Batteries in a polar submarine lose output in the cold, so the space between their sliding trough and the wall of each dry tube must insulate as well as carry them. This part fills the half below the tube's axis over half the length, about 1,460 mm, and eight are needed a year. From the axis, the tube's bore is 254 mm; the trough's underside is 98.2 mm down and flat for 52.3 mm each side, then bends on a 21.5 mm radius to rise at 60°; trays 212 mm wide pass above it, a full tube carries about 200 kg, and leads run lengthwise beneath, with a leak probe 11 mm wide and 13 mm high on the tube's bottom line. Another foam piece, glued in first, lines the half above and ends 1 mm over the axis.

The load is small: 200 kg on a floor 105 mm wide and 2.92 m long is about 6 kPa. Closed-cell insulating foam carries that, so one piece both insulates and supports. It is routed from a block, first the trough and then the round outside.

The inside matches the trough's underside, so the trough beds on it over its whole width. Higher up the walls stand 108 mm from the axis and clear the trays by 2 mm. The foam is 12.5 mm thick at the lower corners and 19 mm at the top edge.

Three channels, 13 mm wide and 28 mm apart, are cut from below. The middle one clears the probe, and all three leave nearly 7 mm of foam under the trough.

The outside is 0.15 mm under the bore for glue. The top edge stops 1 mm below the axis, so the piece can slide in clear of the wall and then be pressed down.

The model, in OpenSCAD:

```openscad
// Liner. The tube's axis is Z, and +Y is up.

$fn = 360;

BED = 0.15;  // filled epoxy under the foam, which is pressed onto it; it grows to 1 mm where a tube runs out
TUBE_D = 284;
TUBE_BORE = 254;
CELL_PITCH = 34.2;
CELL_R = 17.5;
PACK_PLAY = 1;
ROW_PITCH = CELL_PITCH * sqrt(3) / 2;
PACK_H = 2 * (CELL_R + ROW_PITCH);
PACK_TOP = 1.5 * CELL_PITCH;
PACK_WIDE = 2.5 * CELL_PITCH;
TRAY_L = 326;
TRAY_T = 2;
TRAY_FLOOR = PACK_TOP + PACK_PLAY;
TRAY_WIDE = PACK_WIDE + PACK_PLAY;
TRAYS_A_TUBE = 9;
STRING_L = TRAYS_A_TUBE * TRAY_L;
RUNNER_T = 2;
RUNNER_L = STRING_L - 14;
LINER_L = RUNNER_L / 2 - 2 * BED;
LINER_PLAY = 2;
CHANNEL_W = 13;
CHANNEL_R = 105;
CHANNEL_PITCH = 28;

// The room that runs r outside the middles of the tray's bends, up to the middle of the tube.
module trough(r) {
    wall = TRAY_WIDE + r;
    hull() {
        for (side = [-1, 1]) {
            translate([side * TRAY_FLOOR, CELL_R - PACK_H]) circle(r);
            translate([side * TRAY_WIDE, -CELL_R]) circle(r);
        }
        translate([-wall, -CELL_R]) square([2 * wall, CELL_R]);
    }
}

// An upright slot, centred, with round ends.
module slot(length, width) {
    hull()
        for (side = [-1, 1])
            translate([0, side * (length - width) / 2]) circle(d = width);
}

// The half under the middle, in closed-cell insulating foam. It goes in clear of the wall, and is then pressed onto its glue.
module liner_section() {
    intersection() {
        difference() {
            circle(TUBE_BORE / 2 - BED);
            trough(CELL_R + TRAY_T + RUNNER_T);
            for (i = [-1:1])
                translate([i * CHANNEL_PITCH, -TUBE_BORE / 2])
                    slot(TUBE_BORE - 2 * CHANNEL_R, CHANNEL_W);
        }
        translate([0, -(TUBE_D + LINER_PLAY) / 2])
            square(TUBE_D, center = true);
    }
}

linear_extrude(height = LINER_L, center = true)
    liner_section();
```
